- Holds the thread for a belt idler's clamping screw, behind a thin steel web.
- The web is 1.52 thick and forms the bottom of a channel 46 wide inside, with 1.5 radii in its corners.
- Datum: middle of a slot in the web, 5.5 wide, in which an M5 screw can move 5 up and 5 down. The part has to move with it.
- No spanner reaches into the channel, so the thread must not turn with the screw.
- The belt pulls with up to 110 N along the slot, 15 in front of the web. The tightened screw has to hold this by friction.
- Free length in the channel: 35 up and 35 down from the slot's middle, travel included.
- 4,000 a year, two in each delivery robot.

A nut alone would turn, and would press on the thin web only beside the slot. A plate solves both. It is 50 x 40 mm, laser-cut from 3.04 mm DC01, tumbled and zinc plated, with a pressed-in M5 nut in its 6.4 mm hole.

The channel's flat bottom is about 43 mm wide between its radii, so 40 mm lies flat and slides freely. If the screw drags the plate round, its corners meet the channel's walls after less than 10 degrees, and then the thread holds.

With 5 mm of travel the 50 mm length needs 30 mm each way, inside the 35 mm allowed. The plate always covers the slot and spreads the clamping force over the web round it.

At a friction of 0.15, holding 110 N takes 730 N of clamping, which an M5 screw exceeds easily. At twice the web's thickness, the plate also stiffens the web against the idler's tilt.

The model, in CadQuery:

```python
"""Idler plate. It slides inside the channel, backs the web and carries the idler's nut.

It is drawn lying flat, with the middle of its hole at the origin; in the robot its x axis points up along the slot.
"""

import cadquery as cq

THICK = 3.04
CLINCH_HOLE = {3: 4.2, 4: 5.4, 5: 6.4, 6: 8.7}
IDLER_PLATE = (50, 40)

plate = (
    cq.Workplane("XY")
    .box(*IDLER_PLATE, THICK, centered=(True, True, False))
    .edges("|Z")
    .fillet(3)
    .faces(">Z")
    .workplane(origin=(0, 0, THICK))
    .hole(CLINCH_HOLE[5])
)

result = plate
```
